In a subsea gripper, a pin pushes each jaw through a slot in the jaw's heel. This part sits between pin and slot so that neither wears on a line. From the pin's axis:

- Pin: 4.93 mm, stainless steel; the part turns on it through 16°.
- Slot: 8.0 mm wide, 11.6 mm long, corner radius 1.25 mm, through 3.9 mm of hard anodised aluminium; the part slides 1.9 mm along it.
- The other jaw's heel passes 0.2 mm from one face and a fork's arm close to the other, so nothing may stand out of the slot.
- Side load: 293 N at the rated grip, 920 N at worst, at very low speed. The worst comes when one jaw alone is blocked near its open end and takes the whole 835 N that the rod gives at the motor's current limit.
- Sea water and marine grease.
- Two per gripper, 1,600 a year.

Sliding under water against anodised aluminium and stainless steel calls for a plastic that swells little and runs with poor lubrication, so I choose acetal. At 1,600 a year, milling it from plate avoids a mould.

I make the block as long as the slot allows: 11.6 mm less 1.9 mm of travel and 0.35 mm at each end leaves 9 mm. It is 7.9 mm wide, with 0.1 mm of play, and 3.9 mm thick, flush with the heel. Its corners repeat the slot's 1.25 mm radius.

After corners and edge chamfers, 6.5 × 3.6 mm of flank carries the load: 12.5 MPa at 293 N and 39 MPa at 920 N. The 5 mm bore sees about 16 and 51 MPa. The higher figures come only at a stall, when the block barely moves; wear is to be tested. Strength is the closer matter: acetal yields at about 65 MPa, only 1.3 times the 51 MPa in the bore, and the gripper's screw locks itself, so the load can stay on after the motor stops. The bore may creep oval. This too is to be tested, with 920 N held on a wet block; if the bore stays oval, the block must be milled from PEEK, which yields at about 100 MPa.

The model, in CadQuery:

```python
"""Slide block."""

import cadquery as cq

BREAK = 0.3  # small edges
JAW_THICK = 8
LAP_PLAY = 0.2
HEEL_THICK = (JAW_THICK - LAP_PLAY) / 2
BLOCK_LENGTH, BLOCK_WIDTH, BLOCK_RADIUS = 9, 8, 1.25
BLOCK_PLAY = 0.1
PIN_D = 5

block = (
    cq.Workplane("XY")
    .box(BLOCK_LENGTH, BLOCK_WIDTH - BLOCK_PLAY, HEEL_THICK)
    .edges("|Z")
    .fillet(BLOCK_RADIUS)
    .faces(">Z")
    .workplane()
    .hole(PIN_D)  # H7
    .faces("|Z")
    .edges()
    .chamfer(BREAK / 2)
)

result = block
```
